Heights are from the underside of the felling head's floor plate, upward positive.

- The part holds the lower end of the pin on which both shearing knives turn.
- Floor plate: 15 mm steel with an 82.4 mm hole for this part.
- Pin: 55 mm shank. Its head is 64 mm across and fills −9 to −1 mm. The pin is clamped at its upper end, so the head must not be drawn tight here.
- A 72 mm shim ring and an 88 mm bronze washer rest on this part at +27 mm and carry the lower knife.
- Side load from the pin: about 140 kN.
- The underside slides over soil and stones, which must not strike the pin's head. Nothing may reach below −15 mm.
- The bore must line up with a second one, which begins at +149 mm, after welding.
- 80 a year.

A round part that is welded into a plate and carries a bore is best turned, here from S355.

The 82 mm body passes through the floor. Above it a 90 mm collar rests on the plate, which sets the height without a gauge and gives the shim a flat face at +27 mm.

The 55 mm bore runs from 0 to +27 mm. With its lead-ins off, 26 mm bear: 140,000 / (55 × 26) = 98 MPa. Ending the bore at the floor's upper face would leave only about half that length.

Below the bore, a 65 mm pocket 10 mm deep takes the pin's head. The head stays 1 mm inside the rim, and 1 mm short of the pocket's floor, so the upper end alone clamps the pin. The rim is 8.5 mm thick, with a 3 mm chamfer outside.

The bore is turned with stock left in it and gets its size in the welded box, in line with the upper one.

The part in build123d (millimetres):

```python
"""Lower boss."""

from build123d import *

CLEAR = 1  # under the head of a pin that is clamped at its other end
LEAD = 0.5  # lead-in of a bore
FLOOR_T = 15
KNIFE_PIN_D = 55
KNIFE_HEAD_D = 64
KNIFE_HEAD_T = 8
BOSS_D = 82
BOSS_OUT = 10
BOSS_IN = 12
HUB_D = 90
KNIFE_PIN_Z = KNIFE_HEAD_T + 1 - BOSS_OUT


def outline(corners):
    """A face through the corners, each rounded by its radius."""
    with BuildSketch() as face:
        Polygon(*[corner[:2] for corner in corners], align=None)
        for x, y, radius in corners:
            if radius:
                fillet(face.vertices().sort_by_distance((x, y, 0))[0], radius)
    return face.sketch


def turned(profile):
    """A turned piece from its half section: corners (diameter, z), with a radius where one is rounded."""
    with BuildPart() as piece:
        with BuildSketch(Plane.XZ):
            add(outline([(d / 2, z, sum(radius)) for d, z, *radius in profile]))
        revolve(axis=Axis.Z)
    return piece.part


def bore_of(d, z0, z1, lead=LEAD):
    """The section of a bore with its lead-ins, from z1 down to z0."""
    return [(d + 2 * lead, z1), (d, z1 - lead), (d, z0 + lead), (d + 2 * lead, z0)]


top, seat = FLOOR_T + BOSS_IN, KNIFE_PIN_Z + CLEAR

result = turned([(BOSS_D - 6, -BOSS_OUT), (BOSS_D, 3 - BOSS_OUT), (BOSS_D, FLOOR_T), (HUB_D, FLOOR_T), (HUB_D, top - 1), (HUB_D - 2, top),
               *bore_of(KNIFE_PIN_D, seat, top), (KNIFE_HEAD_D + 1, seat), *bore_of(KNIFE_HEAD_D + 1, -BOSS_OUT, seat)[2:]])
```
